This is the floor of the electrical box on a rail cart. Datum: its centre, x along the cart. It rests on four M5 threads at x = -66 and -10, y = ±325. A lid measuring 202 x 717 mm inside drops over it and seals sideways on 10 mm wide foam tape, 3 mm thick and squeezed to 2. M5 pillars for the lid stand at (±70, ±342). On the floor go a power supply (124 x 225 mm, 0.95 kg) at (25, -200), a motor driver (97 x 150 mm) at (25, 190), a circuit board (100 x 140 mm) at (25, 0) on six 8 mm stand-offs, and a braking resistor (40 x 165 mm) at (-62, 215). The supply runs on 230 V, so an M5 earth stud is welded to the floor's upper face at (-65, -190) for a lead from the supply's earth terminal. Six M20 cable glands pass down at x = -78, y = -130, -95, -60, -25, 60 and 95. Cooling air enters from below through a 104 x 46 mm filter. Rain, vibration; twenty a year.

The lid seals on the floor's sides, so the floor needs upright edges. I fold a shallow pan, 198 x 713 mm outside, which leaves the 2 mm all round that the squeezed foam wants. Walls 22 mm high take the 10 mm tape above the bend, and they stiffen a sheet that hangs between feet 650 mm apart.

It is 2 mm 5052: soft enough to fold, and thick enough to hold press-in nuts and stand-offs. The resistor and the board are fixed to those from above. Supply and driver have threads in their own bases, so their screws come from below through plain holes.

Eight slots of 36 x 5 mm at (25, 292) let air in under the filter. The folded corners close to 0.3 mm and stay unsealed, so any water that gets in drains out. All holes are laser-cut in the flat sheet, before folding. The earth stud needs no hole and isn't drawn: it is welded to the bare sheet.

The part in FreeCAD (millimetres):

```python
"""Tray."""

import FreeCAD as App
import Part
from FreeCAD import Vector
import math

BEAM = 50
BEAM_Y = 290
BEAM_OUT = BEAM_Y + BEAM / 2
SHEET, PANEL = 2, 1.5  # thickness of this floor; of the lid
AXLE_X = 1030
HEAD_T = 20
CLAMP_Y = BEAM_OUT + HEAD_T / 2
BOX_FOOT_SCREWS = (-28, 28)
BOX_X = 1068
BOX_L = 205
BOX_W = 720
TRAY_H = 22
BOARD_HOLES = [(x, y) for x in (-65, 0, 65) for y in (-45, 45)]
BOARD_AT = (25, 0)
SUPPLY_AT = (25, -200)
DRIVER_AT = (25, 190)
RESISTOR_AT = (-62, 215)
RESISTOR_HOLES = [(0, -74), (0, 74)]
GLAND_X = -78
GLAND_Y = dict(mains=-130, feed=-95, hub=-60, travel=-25, console=60, control=95)
FOAM_GAP = 2
CLEAR = {3: 3.4, 4: 4.5, 5: 5.5, 6: 6.6, 8: 9, 12: 12.5}
CLINCH_HOLE = {3: 4.2, 4: 5.4, 5: 6.4}
GLAND_HOLE = 20.4
Z = Vector(0, 0, 1)
SIDES = (-1, 1)


def inside(origin, points):
    return [(origin[0] + x, origin[1] + y) for x, y in points]


def drill(points, d, depth):
    return [Part.makeCylinder(d / 2, depth, Vector(x, y, 0)) for x, y in points]


def pan(length, width, height, t):
    """Folded sheet: a floor on z = 0 with upright walls, bent at a radius of one thickness; the corners close to 0.3."""
    reach_x, reach_y = length / 2 - 2 * t, width / 2 - 2 * t
    floor = Part.makeBox(2 * reach_x, 2 * reach_y, t, Vector(-reach_x, -reach_y, 0))
    walls = []
    for angle in (0, 180, 90, 270):
        if angle in (0, 180):
            out, along, ear = reach_x, reach_y, 2 * t
        else:
            out, along, ear = reach_y, reach_x, t - 0.3

        def point(x, z):
            return Vector(out + x, -along, z)

        c = math.sqrt(0.5)
        profile = Part.Wire([
            Part.Arc(point(0, 0), point(2 * t * c, 2 * t - 2 * t * c), point(2 * t, 2 * t)).toShape(),
            Part.LineSegment(point(2 * t, 2 * t), point(2 * t, height)).toShape(),
            Part.LineSegment(point(2 * t, height), point(t, height)).toShape(),
            Part.LineSegment(point(t, height), point(t, 2 * t)).toShape(),
            Part.Arc(point(t, 2 * t), point(t * c, 2 * t - t * c), point(0, t)).toShape(),
            Part.LineSegment(point(0, t), point(0, 0)).toShape(),
        ])
        wall = Part.Face(profile).extrude(Vector(0, 2 * along, 0))
        upper = Part.makeBox(t, 2 * (along + ear), height - 3 * t, Vector(out + t, -along - ear, 3 * t))
        walls += [shape.rotated(Vector(0, 0, 0), Z, angle) for shape in (wall, upper)]
    return floor.multiFuse(walls).removeSplitter()


TRAY_L = BOX_L - 2 * (PANEL + FOAM_GAP)
TRAY_W = BOX_W - 2 * (PANEL + FOAM_GAP)
TRAY_FOOT_HOLES = [(AXLE_X + x - BOX_X, side * CLAMP_Y) for x in BOX_FOOT_SCREWS for side in SIDES]
TRAY_POST_HOLES = [(x, y) for x in (-70, 70) for y in (-342, 342)]
TRAY_GLAND_HOLES = [(GLAND_X, y) for y in GLAND_Y.values()]
SUPPLY_HOLES = [(x, y) for x in (-25, 25) for y in (-75, 75)]
DRIVER_HOLES = [(0, y) for y in (-60, 60)]
TRAY_VENTS = (25, 292)
STANDOFFS = inside(BOARD_AT, [(-y, x) for x, y in BOARD_HOLES])  # the board lies turned by 90 degrees


def vents(points, thickness):
    slots = []
    r, h = 5 / 2, (36 - 5) / 2
    for px, py in points:
        for i in range(8):
            x = px + 12 * (i - 3.5)
            a, b = Vector(x + r, py - h, 0), Vector(x + r, py + h, 0)
            c, d = Vector(x - r, py + h, 0), Vector(x - r, py - h, 0)
            outline = Part.Wire([
                Part.LineSegment(a, b).toShape(),
                Part.Arc(b, Vector(x, py + h + r, 0), c).toShape(),
                Part.LineSegment(c, d).toShape(),
                Part.Arc(d, Vector(x, py - h - r, 0), a).toShape(),
            ])
            slots.append(Part.Face(outline).extrude(Z * thickness))
    return slots


tray = pan(TRAY_L, TRAY_W, TRAY_H, SHEET)
cuts = drill(TRAY_FOOT_HOLES + TRAY_POST_HOLES, CLEAR[5], SHEET)
cuts += drill(TRAY_GLAND_HOLES, GLAND_HOLE, SHEET)
cuts += drill(inside(SUPPLY_AT, SUPPLY_HOLES) + inside(DRIVER_AT, DRIVER_HOLES), CLEAR[4], SHEET)
cuts += drill(inside(RESISTOR_AT, RESISTOR_HOLES), CLINCH_HOLE[4], SHEET)
cuts += drill(STANDOFFS, CLINCH_HOLE[3], SHEET)
cuts += vents([TRAY_VENTS], SHEET)  # air comes in from below

result = tray.cut(cuts)
Part.show(result)
```
